Our desktop laser marker finds its focus by touch, and I need the piece that does the touching. An arm swings forward until it lies level, then sinks with the head until this part rests on the work: phone glass, plastic or polished metal. On work over 17 mm tall it lands tilted while the arm still swings, and slides a little.

The arm is 4 mm thick and 7 deep, with an M2.5 thread right through the 7. Its underside lies 20 below the arm's pivot, and contact must happen 56 below the pivot, since the machine counts its focus from there. When the arm is folded away, its other side passes 2.5 mm from the column, so nothing may stick out there.

It normally rests with 0.8 N. The arm's clutch slips at 0.27 N m, and the contact is 150 from the pivot, so the work can push back with 1.8 N. It must not mark glass, rust or wear short. We build 2,000 machines a year, with one in each.

The contact lies 56 below the pivot and the arm's face 20 below it, so the body is 36 long. It is turned from stainless 303, which cuts freely, doesn't rust in a shop and wears far less than aluminium would.

The body is 4 mm across, as wide as the arm is thick, so its shoulder uses the arm's whole thickness and doesn't overhang it. The M2.5 stud is 6 long in a 7 mm hole and ends 1 mm inside the far face, clear of the column. Next to the shoulder a neck of 1.9 x 1.2 goes below the thread's root. Without it the thread's run-out would hold the shoulder off the arm, and the length would be wrong.

The tip's edge is rounded by 1 mm, which leaves a flat 2 mm across. At 0.8 N that is 0.8/3.14 = 0.255 MPa on the glass, and a tilted pin meets it with a curve, not a corner.

The part in FreeCAD (millimetres):

```python
"""Probe pin, drawn tip up: z = 0 is its shoulder, which meets the arm's underside 20 below the pivot. In use the tip points down."""

import FreeCAD as App
import Part
from FreeCAD import Vector

PIN_D, PIN_L, PIN_TIP_R = 4, 36, 1
PIN_THREAD, PIN_STUD, PIN_NECK = 2.5, 6, (1.9, 1.2)


def turned(profile):
    """A profile of (diameter, z) revolved about z."""
    points = [Vector(d / 2, 0, z) for d, z in profile]
    section = Part.Face(Part.makePolygon(points + points[:1]))
    return section.revolve(Vector(0, 0, 0), Vector(0, 0, 1), 360)


neck_d, neck_l = PIN_NECK
pin = turned([(0, -PIN_STUD), (neck_d, -PIN_STUD), (PIN_THREAD, (PIN_THREAD - neck_d) / 2 - PIN_STUD), (PIN_THREAD, -neck_l),
              (neck_d, -neck_l), (neck_d, 0), (PIN_D, 0), (PIN_D, PIN_L), (0, PIN_L)])
tip = [e for e in pin.Edges if isinstance(e.Curve, Part.Circle) and abs(e.CenterOfMass.z - PIN_L) < 0.001]
pin = pin.makeFillet(PIN_TIP_R, tip)

result = pin
Part.show(result)
```
